- Front half of a toy robot's right arm, which holds a dart launcher and turns 120 degrees at the shoulder.
- Datum: shoulder centre on the joint face; u outward, d down the arm, f forward. Millimetres.
- Shoulder: axis tilts 14 degrees down going outward. A rubber ring, bore 12.9 and 2.4 wide, sits in a 15.6 hole and grips a neck. Behind it is room for a flange; stop blocks stand 10.3 from the axis, 3 off the joint face.
- Barrel: axis u 16, f 4, up to 9.2 across, ending at d 26. Its flange, centred on f 0 and 16.6 across, with two ears 4 wide and 20.4 over their ends, sits at d 70.6 to 71.8. Below the flange it leaves the arm 15.3 across, centred on f 0, with its 8.3 tube standing out to f 8.2.
- A plunger may strike a stop at d 25.8 with 110 N.
- Latch, 13.5 by 3, slides along f at d 57.1 to 60.1.
- Cover: flat back at f 10.9, studs 2.5 at (9.5, 50) and (21.8, 44).
- Back half: 2.2 screws from behind at (12, 15) and (5.6, 62.5).
- 100,000 a year.

The 110 N on the plunger's stop is the load that shapes this half. The stop is a rib across the arm at d 25.8, and a 1.2 mm rib alone would fold. Two gussets run 5.6 mm up the arm behind it, 2.3 each side of the barrel's axis, and tie it to the front wall.

Everything else can be drawn forward out of one ABS moulding. A second rib at d 37 cradles the barrel, and cheeks beside its ears keep it from turning. The latch slides in a slot of 13.8 by 3.25, which also guides it. The front rises to a flat at f 10.9 for the cover, with two 2.7 holes for its studs.

At the shoulder a 13 mm neck carries the ring. Its flange, 20.4 across, keeps the arm in, and lugs reaching 15 from the axis meet the stop blocks. Two posts take the screws from behind, so none shows in front. A blade beside the muzzle is ornament.

The part in CadQuery (millimetres):

```python
"""Right arm front, drawn as a left one and mirrored at the end.

As drawn, the shoulder centre is at (53, 0, 196), with x outward, z up and -y forward.
"""

import math
import cadquery as cq

Y, Z = cq.Vector(0, 1, 0), cq.Vector(0, 0, 1)
FRONT = cq.Vector(0, -1, 0)
WALL = 1.7
DRAFT = math.tan(math.radians(2))
PIN_DRAFT = math.tan(math.radians(0.7))
RIB = 1.2
GROOVE_DEEP = 0.55
PLAY = 0.2  # between moulded pieces that move
OVERRUN = 2  # a body runs this far past its parting before it is trimmed
PILOT_D, PILOT_DEEP = 1.76, 17
POST_D = 4.4
SPIGOT = 1.5
PEG_D = 2.5
SHOULDER, SHOULDER_TILT = cq.Vector(53, 0, 196), math.radians(14)
SHOULDER_AXIS = cq.Vector(math.cos(SHOULDER_TILT), 0, -math.sin(SHOULDER_TILT))
SHOULDER_UP = cq.Vector(math.sin(SHOULDER_TILT), 0, math.cos(SHOULDER_TILT))
STUB_R = 6.5
FLANGE_R = 10.2
FLANGE_AT = (-4.9, -2)
LUG_R = 15
LUG_HALF = 3
HUB = [(0, FLANGE_AT[0] - 0.3), (STUB_R, FLANGE_AT[0]), (STUB_R, 0.7), (14, 1.15), (13.2, 3.5), (10, 7.8), (5.5, 10.8), (0, 11.8)]  # (radius, along the shoulder's axis)
HUB_ROOM = [(0, FLANGE_AT[0] + 1.4), (STUB_R - WALL, FLANGE_AT[0] + 1.7), (STUB_R - WALL, 2.3), (11.2, 2.7), (10.9, 3.7), (8.8, 6.5), (4.8, 9.2), (0, 10.1)]
UPPER_ARM = ([(160, 56, 76.5, 9.8), (175, 55.5, 76.3, 9.8), (186, 55, 73.3, 9.3), (196, 56, 68, 8), (201, 58, 64, 4)], (0.62, 0.62, 0.5), "smooth")
ELBOW = ([(160, 54, 79.5, 12.3), (170.5, 54, 78.8, 12), (173.3, 55, 77.3, 10.6)], (0.62, 0.62, 0.5), "ruled")
WRIST_X, WRIST_Z = 69, 122
CUFF = [(WRIST_Z, 56.6, 81.4, 12.2), (123.2, 56, 82, 12.8), (125.5, 56.3, 81.7, 12.4), (133, 56.6, 81.4, 12)]
ARM_GROOVE = [(60.4, 188.5), (62.6, 184.5), (64.2, 179.5), (64.5, 174)]
ELBOW_SLOT = (56, 66, 168.4, 170.1)
CUFF_SLOTS, CUFF_SLOTS_Z = [(58.5, 65), (71, 79.5)], 124.8
RIGHT_ARM_SCREWS = [(65, 181), (58.6, 133.5)]
LAUNCHER_ARM = ([(127.5, 55.8, 82.5, 9), (132, 53.5, 84, 10), (160, 53, 81.5, 10), (167, 53, 80, 10)], ((5.5, 6), (6, 6), 1), "ruled")
LAUNCHER_CUFF = ([(z, right + 0.6, left - 0.6, front - 1.7) for z, right, left, front in CUFF], (0.66, 0.66, 0.5), "ruled")
LAUNCHER_PLATES, LAUNCHER_MARK = [([(45, 140.5), (45, 164), (56.8, 164), (56.8, 140.5)], 1.7)], [(53, 148), (55.5, 149.5), (53, 151)]
BLADE = [(82.2, 140), (85.5, 140), (85.5, 122), (84.7, 106), (83.9, 105), (82.6, 105), (81.8, 106), (80.2, 122), (80.2, 127.8), (82.2, 129.5)]
PLINTH, PLINTH_HIGH = (WRIST_X - 11.5, WRIST_X + 10.5, 126.5, 168.3), 10.9
COVER_STUDS = [(-6.5, 146), (5.8, 152)]
BORE_Y = -4
BREECH_Z = 170
MUZZLE_R = 7.7
DART_TAIL_Z = 154.5
COLLAR_FROM_TAIL = 15.6
LATCH_Z = DART_TAIL_Z - COLLAR_FROM_TAIL
LATCH_T = 3
LATCH_BAR = 2
BARREL_R = 4.6
CRADLE_Z = 158.5
BARREL_EAR_R, BARREL_EAR_W = 10.2, 4
GUSSET_X, GUSSET_L = 2.3, 7  # two gussets back the breech, which stops a dart that is pushed home
KNOTS = [0, 0, 0, 0, 0.5, 1, 2, 3, 4, 5, 5.5, 6, 6, 6, 6]  # of a round section


def spot(u, z, v=0.0):
    """The point u across, z up and v forward."""
    return cq.Vector(u, -v, z)


def eased(points, ease=0.0, sharp=()):
    """A closed wire through corner points, each corner rounded over the length ease."""
    if not ease:
        return cq.Wire.makePolygon(points, close=True)
    corners = []
    for k, point in enumerate(points):
        ways = [other - point for other in (points[k - 1], points[(k + 1) % len(points)])]
        corners.append([point if k in sharp else point + way.normalized() * min(ease, 0.45 * way.Length) for way in ways])
    edges = []
    for k, (before, after) in enumerate(corners):
        if k not in sharp:
            edges.append(cq.Edge.makeBezier([before, points[k], after]))
        edges.append(cq.Edge.makeLine(after, corners[(k + 1) % len(points)][0]))
    return cq.Wire.assembleEdges(edges)


def inset(outline, by):
    """An outline with every side moved inward."""
    turn = math.copysign(1, sum(a[0] * b[1] - a[1] * b[0] for a, b in zip(outline, [*outline[1:], outline[0]])))
    points, moved = [cq.Vector(*p) for p in outline], []
    for k, point in enumerate(points):
        a, b = (Z.cross(side).normalized() * turn for side in (point - points[k - 1], points[(k + 1) % len(points)] - point))
        corner = point + (a + b) * (by / (1 + a.dot(b)))
        moved.append((corner.x, corner.y))
    return moved


def strip(path, width):
    """The outline of a band along a path."""
    points, left, right = [cq.Vector(*p) for p in path], [], []
    normals = [Z.cross(b - a).normalized() for a, b in zip(points, points[1:])]
    for point, a, b in zip(points, [normals[0], *normals], [*normals, normals[-1]]):
        step = (a + b) * (width / 2 / (1 + a.dot(b)))
        left.append((point + step).toTuple()[:2])
        right.append((point - step).toTuple()[:2])
    return left + right[::-1]


def oblong(u0, u1, z0, z1):
    return [(u0, z0), (u1, z0), (u1, z1), (u0, z1)]


def tiers(outline, steps, ease=0.0):
    """A loft forward through an outline that is inset at each step (v, inset)."""
    return cq.Solid.makeLoft([eased([spot(u, z, v) for u, z in inset(outline, by)], ease) for v, by in steps], True)


def prism(outline, v0, v1, draft=PIN_DRAFT, wall=0.0, ease=0.0):
    """An outline drawn from v0 to v1; it narrows on the way by its draft."""
    return tiers(outline, [(v0, wall), (v1, wall + abs(v1 - v0) * draft)], ease)


def turned(profile, origin, axis, seam):
    """A profile of (radius, height) revolved about an axis."""
    plane = cq.Plane(origin, seam, seam.cross(axis))
    return cq.Workplane(plane).polyline(profile).close().revolve(360, (0, 0, 0), (0, 1, 0)).val()


def behind(v=0.0):
    """All that lies on the other half's side of the parting."""
    return cq.Workplane("XZ", origin=(0, -v, 130)).rect(600, 600).extrude(-600).val()


def flowing(rows, count):
    """Rows on smooth curves that pass through the given ones and never overshoot them."""
    steps = [math.dist(a[:4], b[:4]) for a, b in zip(rows, rows[1:])]
    rates = [[(q - p) / h for p, q in zip(a, b)] for a, b, h in zip(rows, rows[1:], steps)]
    slopes = [rates[0], *([2 * p * q / (p + q) if p * q > 0 else 0 for p, q in zip(a, b)] for a, b in zip(rates, rates[1:])), rates[-1]]
    out = []
    for i in range(count):
        s, k = i * sum(steps) / (count - 1), 0
        while k < len(steps) - 1 and s > steps[k]:
            s, k = s - steps[k], k + 1
        t, h = s / steps[k], steps[k]
        out.append([(1 + 2 * t) * (1 - t) ** 2 * a + t * (1 - t) ** 2 * h * p + t * t * (3 - 2 * t) * b + t * t * (t - 1) * h * q for a, b, p, q in zip(rows[k], rows[k + 1], slopes[k], slopes[k + 1])])
    return out


def row_at(rows, z):
    a, b = next(((a, b) for a, b in zip(rows, rows[1:]) if z <= b[0]), rows[-2:])
    t = min(max((z - a[0]) / (b[0] - a[0]), 0), 1)
    return [z, *(p + (q - p) * t for p, q in zip(a[1:], b[1:]))]


def row_inside(rows, z, wall):
    """The sizes at z of the surface that lies a wall's thickness inside the rows."""
    near = [(row_at(rows, z + wall * math.sin(k * math.pi / 24)), wall * math.cos(k * math.pi / 24)) for k in range(-12, 13)]
    least = min if wall > 0 else max
    return [z, -least(-r[1] - w for r, w in near), least(r[2] - w for r, w in near), least(r[3] - w for r, w in near)]


def spline_of(poles, knots):
    """The cubic spline that has these poles, drawn through its points at the knots."""
    points = []
    for i in range(3, len(poles) + 1):
        a, b, c = poles[i - 3:i]
        k0, k1, t, k3, k4 = knots[i - 2:i + 3]
        before = a + (b - a) * ((t - k0) / (k3 - k0))
        after = b + (c - b) * ((t - k1) / (k4 - k1))
        points.append(before + (after - before) * ((t - k1) / (k3 - k1)))
    tangents = [(poles[1] - poles[0]) * (3 / (knots[4] - knots[3])), (poles[-1] - poles[-2]) * (3 / (knots[-4] - knots[-5]))]
    return cq.Edge.makeSpline(points, tangents=tangents, parameters=knots[3:-3], scale=False)


def section(row, form, wall, lean):
    """One half section: round, with form = (fullness, fullness, place of the crown), or bevelled, with form = (bevel, bevel, ease)."""
    z, u0, u1, high, tilt = row
    past, lean = OVERRUN + 1, min(lean, 0.2 * (u1 - u0) / high)
    place = lambda u, v: spot(u, z + tilt * v, v)
    low, far = (lambda v: place(u0 + lean * v, v)), (lambda v: place(u1 - lean * v, v))
    if isinstance(form[0], tuple):
        room = (u1 - u0) / 2 - lean * high
        (a, b), (c, d) = ((min(du * (left := max(1 - wall / (du + dv), 0.4)), 0.85 * room), min(dv * left, 0.75 * high)) for du, dv in form[:2])
        corners = [low(-past), low(high - b), place(u0 + lean * high + a, high), place(u1 - lean * high - c, high), far(high - d), far(-past)]
        return eased(corners, max(form[2] - wall / 2, 0) if wall < 0.8 else 0, sharp=(0, 5))
    k0, k1, crown = form[0], form[1], u0 + (u1 - u0) * form[2]
    top = lambda u, k: place(crown + (u - crown) * k, high)
    poles = [low(-past), low(-past / 2), low(0), low(high * k0), top(u0 + lean * high, k0), top(crown, 0), top(u1 - lean * high, k1), far(high * k1), far(0), far(-past / 2), far(-past)]
    return cq.Wire.assembleEdges([spline_of(poles, KNOTS), cq.Edge.makeLine(poles[-1], poles[0])])


def body(shape, wall=0.0):
    """The front half of a sculpted body, or with wall the room inside it.

    shape is (rows, form, "smooth" or "ruled"); a row is (z, u0, u1, front depth).
    """
    given, form, kind = shape
    rows = [[*row, DRAFT * (1 - 2 * k / (len(given) - 1))] for k, row in enumerate(given)]
    fine = flowing(rows, 80) if kind == "smooth" else rows
    z0, z1 = rows[0][0] + wall, rows[-1][0] - wall
    if wall:
        levels = [z0, *(r[0] for r in fine[1:-1] if z0 + 0.4 < r[0] < z1 - 0.4), z1]
        tilts = [row_at(fine, z + wall * (2 * (z - z0) / (z1 - z0) - 1))[4] for z in levels]
        fine = [[*row_inside(fine, z, wall), tilt] for z, tilt in zip(levels, tilts)]
    rows = flowing(fine, 14) if kind == "smooth" else fine
    wires = []
    for k, row in enumerate(rows):
        steep = max(math.hypot(1, max(abs(b[1] - a[1]), abs(b[2] - a[2])) / (b[0] - a[0])) for a, b in zip(rows[max(k - 1, 0):], rows[max(k, 1):k + 2]))
        wires.append(section(row, form, wall, DRAFT * min(steep, 3)))
    return cq.Solid.makeLoft(wires, kind == "ruled").cut(behind(-OVERRUN))


def panel(shape, outline, rise, bevel):
    """An armour plate that follows a body and stands rise above it; from the depth bevel on, its edges slope."""
    return body(shape, -rise).intersect(tiers(outline, [(-OVERRUN - 1, 0), (bevel, 0.25), (bevel + 3, 2.6)]))


def engraved(outlines, floor, ease=0.0):
    """Shallow recesses: what lies within the outlines and above the body floor."""
    return [piece for outline in outlines for piece in prism(outline, 3, 45, 0, ease=ease).cut(floor).Solids()]


def rib(outline, v0=0.0, v1=40.0):
    """A rib that stands from the wall down to v0."""
    return prism(outline, v0, v1, -PIN_DRAFT)


def post(at):
    """A boss with a screw's pilot hole; its tip enters the other half."""
    tip, r = -SPIGOT, POST_D / 2
    return turned([(0, tip + PILOT_DEEP), (PILOT_D / 2 - PILOT_DEEP * PIN_DRAFT, tip + PILOT_DEEP), (PILOT_D / 2, tip), (r - 0.3, tip), (r, tip + 0.3), (r + 45 * PIN_DRAFT, tip + 45), (0, tip + 45)], spot(*at), FRONT, Z)


def on_shoulder(along, up):
    """(x, z) of a point along the shoulder's axis and above it."""
    point = SHOULDER + SHOULDER_AXIS * along + SHOULDER_UP * up
    return point.x, point.z


def arm_skin(wall):
    """The outer body, or the room inside it."""
    hub = turned(HUB_ROOM if wall else HUB, SHOULDER, SHOULDER_AXIS, Y).cut(behind(-OVERRUN))
    parts = [body(shape, wall) for shape in (UPPER_ARM, ELBOW, LAUNCHER_ARM, LAUNCHER_CUFF)]
    if not wall:
        parts += [panel(LAUNCHER_ARM, outline, rise, 14) for outline, rise in LAUNCHER_PLATES]
    parts.append(prism(oblong(*PLINTH), -OVERRUN, PLINTH_HIGH - wall, DRAFT, wall))
    return parts[0].fuse(*parts[1:], hub)


def shoulder_flange():
    """It keeps the arm in the shoulder; its lugs run between the stop blocks."""
    low, high = FLANGE_AT
    ring = turned([(STUB_R - 1, low - 0.1), (FLANGE_R, low + 0.15), (FLANGE_R, high - 0.15), (STUB_R - 1, high + 0.05)], SHOULDER, SHOULDER_AXIS, Y)
    lugs = [prism([on_shoulder(s, t * way) for s, t in oblong(low + 0.2, high - 0.2, FLANGE_R - 1.5, LUG_R)], -1, LUG_HALF, 0) for way in (-1, 1)]
    return ring.fuse(*lugs).cut(behind())


def along_bore(profile, y=BORE_Y):
    """A profile of (radius, z) turned about the launcher's bore."""
    return turned(profile, cq.Vector(WRIST_X, y, 0), Z, Y)


blade_side = cq.Workplane("YZ", origin=(70, 0, 0)).polyline([(1, 103), (-2.2, 103), (-5, 122), (-5.5, 142), (1, 142)]).close().extrude(25)
blade = tiers(BLADE, [(0, 0), (8, 0.25)]).intersect(blade_side.val())

# The groove down the front of the upper arm, and the slot in the elbow's ring
marks = engraved([strip(ARM_GROOVE, 1.4)], body(UPPER_ARM, GROOVE_DEEP))
marks += engraved([oblong(*ELBOW_SLOT)], body(ELBOW, 0.5), ease=0.7)
marks += engraved([oblong(a, b, CUFF_SLOTS_Z - 0.9, CUFF_SLOTS_Z + 0.9) for a, b in CUFF_SLOTS], body(LAUNCHER_CUFF, 0.5), ease=0.7)
marks += engraved([LAUNCHER_MARK], body(LAUNCHER_ARM, 0.5 - LAUNCHER_PLATES[0][1]))

# The halves hold the barrel
cradle = rib(oblong(WRIST_X - 6, WRIST_X + 6, CRADLE_Z, CRADLE_Z + RIB), 0.3 - BORE_Y, 16)
cradle = cradle.cut(along_bore([(0, 150), (BARREL_R - 0.25, 150), (BARREL_R - 0.25, 165), (0, 165)]))
cheeks = [rib(oblong(x - 1.2, x + 1.2, WRIST_Z + 1, WRIST_Z + 4), BARREL_EAR_W / 2 + 0.04, 16) for x in (WRIST_X - BARREL_EAR_R, WRIST_X + BARREL_EAR_R)]
breech = rib(oblong(WRIST_X - 4.5, WRIST_X + 4.5, BREECH_Z + 0.2, BREECH_Z + 0.2 + RIB), 0.5, 16)
gussets = [rib(oblong(x - RIB / 2, x + RIB / 2, BREECH_Z + RIB, BREECH_Z + GUSSET_L), 0.5, 16) for x in (WRIST_X - GUSSET_X, WRIST_X + GUSSET_X)]
posts = [post(at) for at in RIGHT_ARM_SCREWS]
room = arm_skin(WALL).fuse(behind()).cut(*posts, cradle, breech, *gussets, *cheeks)

mouth = along_bore([(0, WRIST_Z - 2), (MUZZLE_R + 0.15, WRIST_Z - 2), (MUZZLE_R + 0.15, WRIST_Z + 2.5), (0, WRIST_Z + 2.5)], 0)
mouth_slot = prism(oblong(WRIST_X - 4.35, WRIST_X + 4.35, WRIST_Z - 2, WRIST_Z + 2.5), -3, -BORE_Y + 4.3)

# The front has the slot that guides the latch
half = BARREL_R + LATCH_BAR + 0.3
latch_slot = prism(oblong(WRIST_X - half, WRIST_X + half, LATCH_Z - LATCH_T - 0.15, LATCH_Z + 0.1), 7, 20, 0)
stud_holes = cq.Workplane("XZ", origin=(WRIST_X, -8, 0)).pushPoints(COVER_STUDS).circle((PEG_D + PLAY) / 2).extrude(12)

result = (
    cq.Workplane(obj=arm_skin(0))
    .cut(cq.Compound.makeCompound(marks))
    .cut(room)
    .union(shoulder_flange())
    .union(blade)
    .cut(mouth)
    .cut(mouth_slot)
    .cut(latch_slot)
    .cut(stud_holes)
    .mirror("YZ")
)
```
